Close the underside of a demolition robot's forearm, so that its two side plates and top plate work as a box.

Take u along the forearm from its root pivot toward the tool pivot at u = 650, and v upward.

- Side plates: 10 mm steel, inner faces 80 mm apart. Their lower edges rise at about 7° from u = 275, v = -93 to u = 655, v = -45. Behind u = 275 they curve down, to v = -103 at u = 240.
- Top plate: v = 35 to 41.
- Keep clear of a cylinder eye of 28 mm radius that swings about u = 150, v = -115, and of a 60 mm tube at the tool pivot.
- Bending: up to 8.5 kN m at the root pivot, falling to 6.2 at the tool pivot.
- Welding is from outside only, once the second side plate is on.
- Falling rubble and water. 60 a year.

The side plates already set the width, so this can be a plain rectangle of S355, laser-cut to 380 x 80 x 6 mm with no bends or holes.

I set it at 8°, close to the slope of the side plates' edges, starting at u = 240, v = -92. It then lies about 6 to 11 mm inside those edges all the way, which leaves a corner for an outside fillet weld.

The front end is the hard place, because the box is shallowest there. Floor and top plate are 74 mm apart, so 6.3 kN m puts 85 kN into the floor. On 80 x 6 mm that is 177 MPa even if the sides carry nothing, half of yield.

At 380 mm long it stops about 18 mm short of the tool pivot's tube and stays some 65 mm ahead of the swinging eye.

CAD program (CadQuery, mm):

```python
"""Forearm floor, drawn flat. x runs toward the tool pivot and z up; the lower edge at x = 0, z = 0 goes to u = 240, v = -92."""

import cadquery as cq

WEB = 6
FORE_IN = 40
FORE_FLOOR = 380

length = FORE_FLOOR
width = 2 * FORE_IN
t = WEB

result = cq.Workplane("XY").box(length, width, t, centered=(False, True, False))
```
